- This is the fixed core of a small outrunner motor: it holds the stator and both bearings and bolts to a plastic pad. 8,000 a year.
- Datum: the pad's face, height 0, on the motor's axis.
- Pad: 11 mm across with a 3.4 mm central hole. Three M1.4 screws come up through it on a 6.6 mm circle and reach 1.4 mm above it.
- Stator: bore 3.8 mm, from height 3.3 to 7.3. Its winding hangs down to 1.9 mm, and three wires leave sideways between two of the screws.
- Bearings: two, 1 × 3 × 1 mm, flush with heights 0 and 7.3, where collars on the shaft run against their inner rings.
- Loads: 4 mN·m peak torque; a 2.6 g rotor at up to 91,200 rpm; 2.5 N sideways from that rotor in a 100 g crash.
- Every gram counts, as the motor flies.

The stator's bore and the bearings leave a very thin tube between them: 3.77 mm outside and 3.02 at the seats, a wall of 0.375 mm. That calls for a strong alloy, so the base is 7075-T6, turned from bar. Steel would weigh 2.8 times as much.

A seat 1 mm deep at each end puts the bearings' centres 6.3 mm apart, as far as the height allows. The 2.5 mm bore between them leaves a shoulder of 0.26 mm for each bearing to stop on. The seats are 0.02 mm loose, so that the bearings can be bonded while the shaft lines them up.

A 4.4 mm shoulder sets the stator at 3.3 mm. Below it the flange is milled to three lobes, which carry the threads and leave gaps for the wires. It is 1.4 mm thick, so the screws end flush under the winding, with between four and five turns of thread each. At peak torque each screw sees only 4 / (3 × 3.3) = 0.4 N.

CAD program (CadQuery, mm):

```python
"""Motor base."""

import math

import cadquery as cq

PAD_TOP = 3
MOUNT_PCD, MOUNT_ANGLE = 6.6, 60  # standard whoop motor mount: 3 x M1.4 on a 6.6 circle
FLANGE_T, LOBE_R, FLANGE_CORE_D = 1.4, 1.15, 5.2
SHOULDER_D, TUBE_D, TUBE_TOP, TUBE_BORE, SEAT_D = 4.4, 3.77, 10.3, 2.5, 3.02  # the bearings slide in, with retaining compound
MOUNT_THREAD = 1.4
BEARING_W = 1
STATOR_Z = 6.3
EDGE = 0.1


def flange():
    body = cq.Workplane("XY").circle(FLANGE_CORE_D / 2).extrude(FLANGE_T)
    lobe = cq.Workplane("XY").center(MOUNT_PCD / 4, 0).slot2D(MOUNT_PCD / 2 + 2 * LOBE_R, 2 * LOBE_R).extrude(FLANGE_T)
    for i in range(3):
        body = body.union(lobe.rotate((0, 0, 0), (0, 0, 1), MOUNT_ANGLE + i * 120))
    return (
        body.edges("|Z")
        .filter(lambda e: abs(math.hypot(e.Center().x, e.Center().y) - FLANGE_CORE_D / 2) < 0.01 and abs(e.Center().y) > 0.01)
        .fillet(1.2)
    )


top, seat = TUBE_TOP - PAD_TOP, STATOR_Z - PAD_TOP
tube = (
    cq.Workplane("XZ")
    .polyline([(0, 0), (SHOULDER_D / 2, 0), (SHOULDER_D / 2, seat), (TUBE_D / 2, seat), (TUBE_D / 2, top - EDGE), (TUBE_D / 2 - EDGE, top), (0, top)])
    .close()
    .revolve(360, (0, 0, 0), (0, 1, 0))
)

# a seat for a 681 bearing at each end
r, bore = SEAT_D / 2, TUBE_BORE / 2
bearing_bore = (
    cq.Workplane("XZ")
    .polyline([(0, 0), (r + EDGE, 0), (r, EDGE), (r, BEARING_W), (bore, BEARING_W), (bore, top - BEARING_W), (r, top - BEARING_W), (r, top - EDGE), (r + EDGE, top), (0, top)])
    .close()
    .revolve(360, (0, 0, 0), (0, 1, 0))
)

mount_holes = (
    cq.Workplane("XY")
    .polarArray(MOUNT_PCD / 2, MOUNT_ANGLE, 360, 3)
    .circle(MOUNT_THREAD / 2)
    .extrude(FLANGE_T)
)

result = flange().union(tube).cut(bearing_bore).cut(mount_holes)
```
